The sprung lid of an outdoor socket swings on this piece, which is fitted from one side, by hand and a light press.

- Two nylon ears, each 3.5 mm thick, have inner faces 36 mm apart and holes of 5.12 mm.
- Between them, two lid knuckles, each 4.1 mm wide with 5.3 mm holes, stand 0.4 mm inside the ears.
- A coil spring, 7.1 mm inside, sits in the middle.
- It must not work loose or turn the ears' holes out.
- When the open lid is forced, each knuckle pulls with about 350 N.
- Rain and cleaning water, -40 to 95 °C.
- Needed: 20,000 a year.

Wire headed in one blow wastes no metal, and brass does not rust in the rain.

The shank is 5 mm thick, so it slips through both ears, the knuckles and the spring by hand. Only a knurled neck under the head, 5.2 mm thick and 3.3 mm long, grips. It is 0.08 mm larger than the first ear's hole and lies within that ear's 3.5 mm. The pin therefore stays still while the lid turns on it, and the far ear is never forced.

Each knuckle's 350 N acts about 4.2 mm from the middle of its ear: 350 × 4.2 / 12.3 ≈ 120 MPa in bending, which worked brass bears.

The head, 7.5 mm across and 1.5 mm thick, stops the pin. The shank is 44 mm long for ears 43 mm overall, so its 1 mm chamfered point ends just outside the far ear.

The model, in OpenSCAD:

```openscad
// Hinge pin. Slips through ears, knuckles and spring by hand; only the knurled neck under its head is pressed in

$fn = 96;

EAR_OUT = 21.5;
PIN_D = 5;
PIN_HEAD = [7.5, 1.5];
PIN_POINT = 1;
KNURL_D = 5.2;
KNURL_L = 3.3;
EDGE = 0.3;
PIN_L = 2 * EAR_OUT + 1;

// An outline of [radius, z], revolved about the axis.
module turned(outline) {
    rotate_extrude()
        polygon(outline);
}

module pin() {
    turned([
        // head
        [0, PIN_HEAD[1]],
        [PIN_HEAD[0] / 2 - EDGE, PIN_HEAD[1]],
        [PIN_HEAD[0] / 2, PIN_HEAD[1] - EDGE],
        [PIN_HEAD[0] / 2, 0],
        // knurled neck
        [KNURL_D / 2, 0],
        [KNURL_D / 2, -KNURL_L],
        // shank and point
        [PIN_D / 2, -KNURL_L - EDGE],
        [PIN_D / 2, -PIN_L + PIN_POINT],
        [PIN_D / 2 - PIN_POINT, -PIN_L],
        [0, -PIN_L]
    ]);
}

pin();
```
